Each end of a drone's parachute bay needs a wall that keeps the pack in place and guides the spring-driven plate beneath it. The wall stands on a tray between two side frames with inner faces 76 mm apart; the frames are 3 mm thick and have openings of 3.1 × 20.2 mm centred 46 and 86 mm above the tray. The plate is 3 mm thick and has tabs 8 mm wide, 22 mm either side of the centreline, that must pass through the wall; its underside rests 37 mm above the tray, may be pressed down 2 mm, and has to stop after rising 65 mm, with up to 0.7 J behind it. The lid overhead leaves 112 mm of height, and 1,500 aircraft a year take two walls each.

Guide, stop and partition can all be one flat sheet, so I laser-cut it from 3 mm plywood like the frames it joins. It is symmetrical from side to side, so one pattern serves both ends of the bay.

The sheet is 76 mm wide and 111 mm high. Two tabs on each side, 20 mm high, enter the frames' openings and finish flush outside, which sets the wall square before gluing.

Two slots, 8.6 mm wide, give the plate's tabs 0.3 mm on each side. They run from 35 to 105 mm above the tray: 2 mm below the resting plate, and up to its top face after 65 mm of rise. The slot ends are the stops, so no other part is needed. Only 6 mm of ply bridges the top of each slot, and it takes the blow if the plate arrives with no pack on it. I want that tested by repeated release.

A window of 54 × 18 mm lies below the slots, with 9 mm of ply between.

The model, in FreeCAD:

```python
"""Bay wall. Its two slots guide and stop the tabs of the ejector, the spring-driven plate. Y points up, and the tray's top is at Y = 39."""

import FreeCAD as App
import Part
from FreeCAD import Vector

PLY = 3
SEAM = 0.3
FRAME_X = 38
FLOOR_Z = 36
TAB_L = 20
EJECTOR_Z = 76
EJECTOR_STROKE = (-2, 65)
EJECTOR_TAB_X, EJECTOR_TAB_W = 22, 8
BAY_WALL_Z = (FLOOR_Z + PLY, 150)
BAY_WALL_TABS = (85, 125)


def middle(ends):
    return sum(ends) / 2


def extent(ends):
    return abs(ends[1] - ends[0])


def plate(x, y, wide, long, radius=0):
    """Plate of one ply centred on (x, y), with its corners rounded to the radius."""
    box = Part.makeBox(wide, long, PLY, Vector(x - wide / 2, y - long / 2, 0))
    if radius:
        corners = [e for e in box.Edges if e.BoundBox.ZLength > PLY / 2]
        box = box.makeFillet(radius, corners)
    return box


def tray_plate(ends, tabs, windows=()):
    tray = plate(0, middle(ends), 2 * FRAME_X, extent(ends), 3)
    tray = tray.multiFuse([plate(0, y, 2 * (FRAME_X + PLY), TAB_L) for y in tabs])
    tray = tray.removeSplitter()
    for y, wide, long in windows:
        tray = tray.cut(plate(0, y, wide, long, 6))
    return tray


slot = (EJECTOR_Z + EJECTOR_STROKE[0], EJECTOR_Z + PLY + EJECTOR_STROKE[1])
wall = tray_plate(BAY_WALL_Z, BAY_WALL_TABS, [(56, 54, 18)])
for x in (-EJECTOR_TAB_X, EJECTOR_TAB_X):
    wall = wall.cut(plate(x, middle(slot), EJECTOR_TAB_W + 2 * SEAM, extent(slot)))

result = wall
Part.show(result)
```
